Background: in a small 8.4 V servo, the control board is soldered straight onto the motor's pins, close behind the motor's bare metal rear face. The pads on the board must never touch that face.

Requirements, from the motor's axis:
- Motor 16 mm across, its rear edge chamfered 0.3 mm; the board's surface is 0.4 mm behind the rear face.
- Three phase pins, 0.8 mm thick, at x = -2 and y = -4.4, 0 and 4.4.
- Five sensor pins, 0.5 mm thick, at x = 5.8, 1.4 mm apart and centred on y = 0.
- The insulator goes on before the board and has to stay put while the motor is handled.
- It sits beside a warm motor and close to soldering.
- 3,000 a year.

The gap of 0.4 mm leaves room for a film and little else. I use self-adhesive polyimide, 0.125 mm thick with 0.05 mm of silicone adhesive: it insulates far beyond 8.4 V, sticks to the motor before assembly, and leaves 0.225 mm to the board.

The cheaper PET does not stand the soldering. It shrinks from about 150 °C and melts near 250 °C, and the pins, 0.2 mm from the film, pass 220 °C as they are soldered, so it can draw back and bare the metal under the pads. Polyimide does not melt, and its silicone adhesive bears about 260 °C for the short time that soldering takes.

The disc is 15.6 mm across, so it stays inside the motor's outline even when it is stuck on 0.2 mm off centre. The holes have the same 0.2 mm all round their pins, which makes them 1.2 mm for the phases and 0.9 mm for the sensors. Between the sensor holes 0.5 mm of film remains, so each pin keeps its own hole.

Holes that small are beyond a steel-rule die. An ultraviolet laser cuts them and the outline in one pass, with no tool to make, and leaves far less of the conductive char that a CO2 laser burns into polyimide.

The model, in build123d:

```python
"""Motor washer. Self-adhesive film on the motor's rear face"""

from build123d import *

MOTOR_D = 16
PHASE_PINS, PHASE_PIN_D = [(-2, k * 4.4) for k in (-1, 0, 1)], 0.8
HALL_PINS, HALL_PIN_D = [(5.8, k * 1.4) for k in range(-2, 3)], 0.5
WASHER_T, WASHER_PLAY = 0.175, 0.4  # polyimide with its adhesive; insulates the motor's rear face from the board's pads


def washer_outline():
    with BuildSketch() as plan:
        Circle((MOTOR_D - WASHER_PLAY) / 2)
        for places, diameter in ((PHASE_PINS, PHASE_PIN_D), (HALL_PINS, HALL_PIN_D)):
            with Locations(places):
                Circle((diameter + WASHER_PLAY) / 2, mode=Mode.SUBTRACT)
    return plan.sketch


with BuildPart() as washer:
    extrude(washer_outline(), WASHER_T)

result = washer.part
```
